Design the spring that holds one wire in a push-in earth terminal. Datum: the centre of the housing boss that it hangs on; x towards the wire, z up, y from the block's front.

- Boss radius 1.7 mm, in a round chamber of radius 2.5 mm; room from y 0 to 5.35.
- The conductor below has a window from y 1.65 to 5.35, open at the back. The wire is pressed against its face at x 9.7, which reaches from z -5.8 to -10.2.
- The reaction goes to a tab with its face at x 1.5, y 3.35 to 5.35, down to z -7.9. Beside it a key reaches x 2.8 and y 2.6, between z -5.7 and -4.8.
- Shut with no wire in; opens 3.1 mm or more, by a wire pushed from above or by a 3.5 mm wide screwdriver.
- Must grip harder when the wire is pulled up, with up to 80 N.
- 1,000,000 a year, and 500,000 mirrored.

A hairpin fits: the loop hangs on the boss, and both legs stand in the window and press apart. I form it from hard 301 stainless strip, 0.38 x 5 mm, in a die with forming slides.

The strip keeps its full width round the loop, where it bends most. Towards the tips it narrows to tongues of 3.45 mm, which pass the 3.7 mm window. A notch in the short tongue straddles the key, so a pulled wire can't drag that leg out.

In place the spring leans 32°, and the long leg slants down towards the wire. Its tip is 12.2 mm from the loop's centre, so 20.3° of swing opens just over 3.1 mm. An upward pull swings the tip outward, into the wire.

Inside radii are 1.6 mm or more, over four thicknesses, so that hard strip doesn't crack. The leg is formed 3° past its shut position for preload. I estimate 0.8% strain at full opening, so a slight set is likely. With the tongues at the back edge, the mirrored spring uses the same blank.

The part in CadQuery (millimetres):

```python
"""Clamp spring. As fitted, upright about the middle of its loop."""

import math

import cadquery as cq

PLAY = 0.15
BAR_T = 0.9
BAR_R = 0.75
WINDOW_W = 3.7
BAR_FOLD = BAR_R + BAR_T
BAR_BACK = BAR_FOLD + WINDOW_W
KEY_Y = 2.6
SPRING_T = 0.38
LOOP_R = 1.85
KINK_R = 1.6
SHORT_LEG, LONG_LEG = [(3, 22), (1.15, -68), (1.05, 0)], [(2, 13), (1.6, -25), (0.4, 30), (5.65, 0)]
SPRING_FRONT, SPRING_BACK, TONGUE_Y, NOTCH_Y = 0.25, BAR_BACK - 0.1, BAR_FOLD + PLAY, KEY_Y + PLAY
SHORT_TONGUE, LONG_TONGUE, NOTCH = 5.1, 7.35, (1.85, 3.55)  # lengths along the strip, from its tips


def side_plane(y):
    return cq.Workplane("XZ", origin=(0, y, 0))


def leg_spans(x, rows, width, near, far):
    """Both sides of a leg, piece by piece from the loop down, between two lengths from its tip."""
    radius = KINK_R + SPRING_T / 2
    pieces = []
    for length, bend in rows:
        pieces.append((length, 0))
        if bend:
            turn = math.radians(bend)
            pieces.append((radius * abs(turn), turn))
    total = sum(run for run, _ in pieces)
    start, end = total - (total if far is None else far), total - near

    def step(distance, run, turn):
        """Point and heading at a distance along the present piece."""
        bent = turn * distance / run
        chord = 2 * radius * math.sin(abs(bent) / 2) if turn else distance
        along = heading + bent / 2
        return x + chord * math.cos(along), z + chord * math.sin(along), heading + bent

    z, heading, done = 0, math.radians(-90), 0
    spans = []
    for run, turn in pieces:
        first, last = max(start - done, 0), min(end - done, run)
        if last - first > 1e-6:
            left, right = [], []
            for distance in (first, (first + last) / 2, last):
                px, pz, angle = step(distance, run, turn)
                dx, dz = -math.sin(angle) * width / 2, math.cos(angle) * width / 2
                left.append((px + dx, pz + dz))
                right.append((px - dx, pz - dz))
            spans.append((turn, left, right))
        x, z, heading = step(run, run, turn)
        done += run
    return spans


def leg(x, rows, width, y0, y1, near=0, far=None):
    """A leg, or the stretch of it between two lengths from its tip."""
    spans = leg_spans(x, rows, width, near, far)
    profile = side_plane(y0).moveTo(*spans[0][1][0])
    for turn, (_, middle, last), _ in spans:
        profile = profile.threePointArc(middle, last) if turn else profile.lineTo(*last)
    profile = profile.lineTo(*spans[-1][2][-1])
    for turn, _, (first, middle, _) in reversed(spans):
        profile = profile.threePointArc(middle, first) if turn else profile.lineTo(*first)
    return profile.close().extrude(y0 - y1)


radius = LOOP_R + SPRING_T / 2
outer = LOOP_R + SPRING_T
short, long = (-radius, SHORT_LEG), (radius, LONG_LEG)

spring = (
    side_plane(SPRING_FRONT)
    .moveTo(outer, 0)
    .threePointArc((0, outer), (-outer, 0))
    .lineTo(-LOOP_R, 0)
    .threePointArc((0, LOOP_R), (LOOP_R, 0))
    .close()
    .extrude(SPRING_FRONT - SPRING_BACK)
    .union(leg(*short, SPRING_T, SPRING_FRONT, SPRING_BACK))
    .union(leg(*long, SPRING_T, SPRING_FRONT, SPRING_BACK))
)

# What is cut from the strip's front edge: from y 0 to how far back, then from and to along the leg, from its tip.
spring = (
    spring.cut(leg(*long, 2 * SPRING_T, 0, TONGUE_Y, 0, LONG_TONGUE))
    .cut(leg(*short, 2 * SPRING_T, 0, TONGUE_Y, 0, SHORT_TONGUE))
    .cut(leg(*short, 2 * SPRING_T, 0, NOTCH_Y, *NOTCH))
)

result = spring
```
